Pivot for the nodding head of an outdoor figure.

- Datum: the middle of the joint, on its axis.
- The neck holds two sealed 6204 ball bearings, bore 20 and width 14 mm, with their centres 22 mm to either side.
- The head has two steel side plates, 3 mm thick, with Ø20 reamed holes. Their inner faces are 31 mm to either side.
- The shaft goes in from one side after the head is in place, and must come out again for repair.
- The head swings 15° each way, ten times a minute.
- Worst load: a 150 N hand on the snout, 503 mm from the axis, held by a rod 50 mm from it. About 1,500 N reaches the shaft.
- Damp air, no repainting.
- One per figure, 24 a year.

The bearings fix the diameter, and strength follows easily. If one plate took all 1,500 N, 10.5 mm from its bearing's centre, the stress would be 1,500 × 10.5 / 783 mm³ = 20 MPa.

I turn the shaft in 304 stainless, because paint would spoil the fits. At Ø19.98 it slides through plates and bearings by hand.

A head of Ø25 x 3 mm stops it against one plate. On the far side a groove of Ø19 x 1.3 mm takes a standard 20 mm circlip. The groove starts 68.5 mm from the head. The plates measure 68 mm across their outer faces, so 0.5 mm of end play covers the spread of a welded head. The shaft is 73 mm long under its head, which leaves 3.2 mm of metal beyond the groove. A 1 mm chamfer on the tip guides it through both bearings. No tool is needed except circlip pliers.

The model, in build123d:

```python
"""Nod shaft. z = 0 is the underside of its head, on one side plate's outer face; the middle of the joint lies at z = 34."""

from build123d import *

LEVER_T = 10
BLOCK_HIGH = 47
BUSH, JAW_BUSH = (20, 23, 21.5, 30, 1.5), (10, 12, 10, 18, 1)  # bore, seat, length, flange, its thickness
CLIP_20, CLIP_10 = (19, 1.3, 1.2), (9.6, 1.1, 1)  # DIN 471: groove diameter, groove width, ring thickness
PLAY, END_PLAY = 0.05, 0.5  # off a shaft that runs in bushes; along a shaft, over welded pieces
UCF_HIGH = 40.2
NECK_SHAFT = 30
NECK_PLATE_Z = 40
NOD_BEARING = (20, 47, 14)
CHEEK_Y, CHEEK_T = 31, 3  # the inner faces of the skull's side plates
LUG_Y, LUG_T = CHEEK_Y + CHEEK_T + JAW_BUSH[4] + END_PLAY, 5
UP = (Align.CENTER, Align.CENTER, Align.MIN)
DOWN = (Align.CENTER, Align.CENTER, Align.MAX)


def shaft(d, length, head=None, groove=None):
    """A shaft from z = 0 up to its chamfered tip. head: diameter and height under z = 0; groove: where a circlip's groove begins, its diameter and width."""
    with BuildPart() as part:
        Cylinder(d / 2, length, align=UP)
        chamfer(part.edges().sort_by(Axis.Z)[-1], 1)
        if head:
            Cylinder(head[0] / 2, head[1], align=DOWN)
        if groove:
            with BuildSketch(Plane.XY.offset(groove[0])):
                Circle(d)
                Circle(groove[1] / 2, mode=Mode.SUBTRACT)
            extrude(amount=groove[2], mode=Mode.SUBTRACT)
    return part.part


NECK_SHAFT_TOP = NECK_PLATE_Z + LEVER_T + UCF_HIGH
SHAFTS = {  # diameter, length, head, circlip groove
    "neck": (NECK_SHAFT - 0.02, 2 * NECK_SHAFT_TOP + 1.6, (36, 5), None),
    "pivot": (BUSH[0] - PLAY, 65, None, (LEVER_T + BLOCK_HIGH + 2 * BUSH[4] + END_PLAY, *CLIP_20[:2])),
    "nod": (NOD_BEARING[0] - 0.02, 73, (25, 3), (2 * (CHEEK_Y + CHEEK_T) + END_PLAY, *CLIP_20[:2])),
    "jaw": (JAW_BUSH[0] - PLAY, 86, (15, 2.5), (2 * (LUG_Y + LUG_T) + END_PLAY, *CLIP_10[:2])),
}

result = shaft(*SHAFTS['nod'])
```
